- This part closes the tail of a drone's body and carries its pusher motor. Heights are from the body's parting plane, widths from its centre.
- Motor mount, on the rear face: four M3 screws on a 50 mm circle, at 45°, centred 14 mm up. The mount's disc has a 19 mm radius.
- Tail cowl: two M3 screws, 46 mm to each side, 14 mm up.
- Parachute bay, in front: a 1.5 mm floor with its top at −10 mm, and two 1.5 mm walls with inner faces 104 mm apart. All three end here in tabs: the floor has two, 20 mm wide and centred 40 mm to each side, and each wall has one, from 6 to 22 mm up.
- Body shells: they surround the edge and are bonded to it. The room inside is about 164 mm wide and 77 mm high.
- Three motor leads pass 71 mm out, 8 mm up, in a bush for a 12 mm hole.
- Cooling air must reach the motor.
- Loads: 32 N thrust, 0.7 N m torque, and 122 N sideways from the motor group on landing.
- The screws are driven from behind; the front is closed off later.

The load comes in at four points and leaves round the whole edge, so a flat plate bonded to the shells does the job. I cut it from 4 mm plywood by laser: light, easy to glue, and every hole comes in the same cut.

Nobody can hold a nut in front once the body is closed. The six screw holes are therefore 4.2 mm, for press-in nuts fitted beforehand.

The bay's floor and walls enter slots 3.2 mm wide; glue fills the room beside their 1.5 mm tabs. The outline follows the shell's inside with 0.15 mm for adhesive, and its ends are cut blunt for a bead of glue.

Air passes through two 16 mm holes outboard of the mount's upper arms, a 12 mm hole at the top, and two more 12 mm holes beside the mount's disc, 29 mm out, where the mount does not cover them. The lead hole is repeated on the other side, so the plate has no wrong way round.

The part in CadQuery (millimetres):

```python
"""Firewall, drawn lying flat: x runs across the body from its centre, y up from the parting plane, z through the plate."""

import math
from functools import cache
import cadquery as cq

ROOT_X, ROOT_Y, ROOT_CHORD = 220, 330, 440  # the wing seam, and its leading edge
PANEL_SPAN = 780
TIP_CHORD = 240
SWEEP = 31.5
BODY_WALL = 0.7
EDGE = 0.9  # half the trailing edge's thickness
GLUE = 0.15
CHORD_STEPS = (0, 0, 4, 13, 27, 43, 60, 76, 89, 98, 100)  # where the heights below stand, per cent of the chord
SECTION_TOP = (1.5, 4.1, 6.9, 7.8, 6.5, 3.9, 1.8, 0.9, 0.5)  # per cent of the chord; the reflex trims at 19 m/s with the elevons 3 degrees up
SECTION_BOTTOM = (1.2, 2.5, 3.8, 4.2, 4.0, 3.7, 3.1, 1.9, 0.7)
BODY_ROWS = [  # the body's lines: x, front, back, heights above and depths below the parting
    (0, -5, 988, (16, 33, 66, 86, 82, 69, 56, 55, 60), (26, 52, 68, 70, 61, 46, 29, 25, 24)),
    (28, 14, 984, (15, 34, 66, 84, 80, 67, 55, 54, 59), (24, 50, 66, 68, 59, 45, 29, 25, 23)),
    (54, 63, 973, (16, 36, 64, 78, 73, 60, 49, 49, 54), (22, 44, 61, 63, 54, 42, 27, 23, 21)),
    (76, 136, 950, (17, 38, 61, 70, 62, 49, 39, 42, 46), (19, 38, 55, 57, 47, 36, 23, 18, 16)),
    (95, 212, 905, (17, 37, 56, 60, 52, 37, 25, 30, 32), (17, 35, 48, 48, 40, 30, 18, 12, 10)),
    (112, 248, 840, (15, 33, 47, 51, 43, 28, 15, 15, 16), (14, 29, 38, 37, 32, 23, 13, 7, 5)),
    (134, 273, 800, (11, 25, 39, 42, 35, 22, 10, 7, 6), (9, 19, 27, 26, 23, 18, 12, 7, 3)),
    (165, 297, 773, (9, 20, 33, 37, 31, 19, 9, 5, 3), (6, 13, 19, 19, 18, 16, 12, 8, 3)),
]
FAIR_X = 200  # from here out the body has the wing's section
PLY, FRAME_T, FIREWALL_T, FIT = 2, 3, 4, 0.1
TAIL_Y = 930
BAY_Z = -10
BAY_W = 104
TAB_X, TAB_W, WALL_TAB = 40, 20, (6, 22)
AIR_X, AIR_Z, AIR_D, GROMMET_HOLE, NUT_HOLE = 71, 8, 16, 12, 4.2  # ways for cooling air and motor leads beside the parachute bay
THRUST_Z = 14
MOUNT_PCD = 50
COWL_SCREW_X = 46


def sin(angle):
    return math.sin(math.radians(angle))


def cos(angle):
    return math.cos(math.radians(angle))


def tan(angle):
    return math.tan(math.radians(angle))


def solve(rising, target, low, high):
    for _ in range(45):
        mid = (low + high) / 2
        low, high = (mid, high) if rising(mid) < target else (low, mid)
    return mid


def spline(points, t):
    """The point at t, 0 to 1, on the cubic B-spline that these control points steer."""
    spans = len(points) - 3
    k = min(max(int(t * spans), 0), spans - 1)
    knot = [min(max(k + i - 3, 0), spans) / spans for i in range(7)]
    d = list(points[k:k + 4])
    for r in (1, 2, 3):
        for j in range(3, r - 1, -1):
            a = (t - knot[j]) / (knot[j + 4 - r] - knot[j])
            d[j] = [p + a * (q - p) for p, q in zip(d[j - 1], d[j])]
    return d[3]


def wing_row(x):
    """Front, back and heights of the panel's section at x."""
    chord = ROOT_CHORD + (TIP_CHORD - ROOT_CHORD) * x / PANEL_SPAN
    return (x * tan(SWEEP), x * tan(SWEEP) + chord, *(h * chord / 100 for h in SECTION_TOP + SECTION_BOTTOM))


HALF_NET = [(*r[:3], *r[3], *r[4]) for r in BODY_ROWS] + [(x, ROOT_Y + r[0], ROOT_Y + r[1], *r[2:]) for x in (FAIR_X, ROOT_X) for r in [wing_row(x - ROOT_X)]]
NET = [(-r[0], *r[1:]) for r in HALF_NET[:0:-1]] + HALF_NET
NET_X, NET_STEPS = [r[:1] for r in NET], [(s,) for s in CHORD_STEPS]


@cache
def body_row(x):
    """Front, back and heights of the body's section at x."""
    return spline(NET, solve(lambda v: spline(NET_X, v)[0], x, -0.02, 1.02))[1:]


def skin(x, u, side):
    """A point of the upper (1) or lower (-1) skin, u running from the front to the back, and the outward normal there."""
    def at(x, u):
        front, back, *heights = body_row(x)
        share, z = spline(list(zip(CHORD_STEPS, (0, *(heights[:9] if side > 0 else heights[9:]), EDGE))), u)
        return cq.Vector(x, front + (back - front) * share / 100, side * z)
    point = at(x, u)
    return point, ((at(x + 0.01, u) - point).normalized().cross((at(x, u + 1e-5) - point).normalized()) * side).normalized()


def skin_over(x, y, side):
    front, back = body_row(x)[:2]
    return skin(x, solve(lambda u: spline(NET_STEPS, u)[0], 100 * (y - front) / (back - front), 0, 1), side)


def height(x, y, side, wall=0):
    """z of the skin at x, y, or of a face that lies `wall` inside it."""
    point, normal = skin_over(x, y, side)
    return point.z - wall / normal.z


def body_former(back, thickness, wall=BODY_WALL + GLUE, count=48):
    """The upper and lower outline of an upright plate inside the skin; its ends are cut blunt for the seam's glue bead."""
    def inside(x):
        return all(body_row(x)[0] < y < body_row(x)[1] for y in (back - thickness, back))

    def top(x, side):
        return x, side * min(side * height(x, y, side, wall) for y in (back - thickness, back))

    half = solve(lambda x: not inside(x), 0.5, 0, ROOT_X) - 4
    steps = [-half * cos(180 * k / count) for k in range(count + 1)]
    return [[top(x, side) for x in steps] for side in (1, -1)]


def pair(x, y):
    return [(x, y), (-x, y)]


def ring(pcd, start, mid=(0, 0)):
    return [(mid[0] + pcd / 2 * cos(start + 90 * k), mid[1] + pcd / 2 * sin(start + 90 * k)) for k in range(4)]


upper, lower = body_former(TAIL_Y, FIREWALL_T)

# A flat piece, its middle plane at z = 0, so that it serves on either side.
result = (
    cq.Workplane("XY", origin=(0, 0, -FIREWALL_T / 2))
    .moveTo(*upper[0])
    .spline(upper[1:], includeCurrent=True)
    .lineTo(*lower[-1])
    .spline(lower[-2::-1], includeCurrent=True)
    .close()
    # wider than its tabs, as narrow as the laser cuts this plate
    .pushPoints(pair(TAB_X, BAY_Z - PLY + FRAME_T / 2))
    .rect(TAB_W + 2 * FIT, FRAME_T + 2 * FIT)
    .pushPoints(pair((BAY_W + FRAME_T) / 2, sum(WALL_TAB) / 2))
    .rect(FRAME_T + 2 * FIT, WALL_TAB[1] - WALL_TAB[0] + 2 * FIT)
    .pushPoints(ring(MOUNT_PCD, 45, (0, THRUST_Z)) + pair(COWL_SCREW_X, THRUST_Z))
    .circle(NUT_HOLE / 2)
    .pushPoints(pair(AIR_X, AIR_Z))
    .circle(GROMMET_HOLE / 2)
    .pushPoints(pair(36, 35))  # cooling air for the motor
    .circle(AIR_D / 2)
    .pushPoints(pair(29, THRUST_Z) + [(0, 41)])
    .circle(12 / 2)
    .pushPoints([(0, THRUST_Z)])
    .circle(14 / 2)
    .extrude(FIREWALL_T)
)
```
